- Carries a third of a permanent-magnet rotor: eight poles, three rows of arc magnets, each 30 mm long with an inside radius of 47 mm.
- The magnets are glued on. Their angle differs from hub to hub, but all hubs must be alike.
- Shaft: 60.07 mm, pressed in. A key 18 mm wide reaches 34 mm from the axis; at least 71 mm of its straight length lies in each hub.
- Neighbours touch both end faces, 90 mm apart.
- Flux: 2.4 mWb a pole returns through the hub.
- Load: 68 N m peak for each hub, at 1,650 rpm.
- Sealed space, about 100 °C.
- 600 a year.

The hub has to lead flux as well as torque, so it is S355 steel, a plain thick ring. Half a pole's flux, 1.2 mWb, passes the thinnest place, outside the keyway's corners: 11.4 × 90 mm, or about 1.2 T. That is well below saturation, so there is no need for a special magnetic steel.

It is turned from tube. The 94 mm magnet seat and the 60 mm bore are cut in one chucking, because any run-out between them would upset the air gap and the balance.

The keyway is broached through, 18 mm wide and 34.4 mm from the axis at its floor, which clears the key by 0.4 mm. At peak torque the key pushes with 68 / 0.03 = 2,270 N, under 10 MPa on its flank.

The outside is left smooth, without ribs between the poles. Magnets can then be glued at any angle, and one part serves all three places.

The model, in CadQuery:

```python
"""Rotor hub."""

import cadquery as cq

STACK_L = 90.0
HUB_OUT = 94.0
ROTOR_BORE = 60.0
ROTOR_KEY = (18.0, 11.0, 250.0)
ROTOR_HUB_KEYWAY = 4.4

hub = (
    cq.Workplane("XY")
    .circle(HUB_OUT / 2)
    .circle(ROTOR_BORE / 2)
    .extrude(STACK_L)
    .edges(cq.selectors.RadiusNthSelector(-1))
    .chamfer(0.3)
    .edges(cq.selectors.RadiusNthSelector(0))
    .chamfer(1)
)

keyway = cq.Workplane("XY").box(
    ROTOR_BORE / 2 + ROTOR_HUB_KEYWAY, ROTOR_KEY[0], STACK_L, centered=(False, True, False)
)

result = hub.cut(keyway)
```
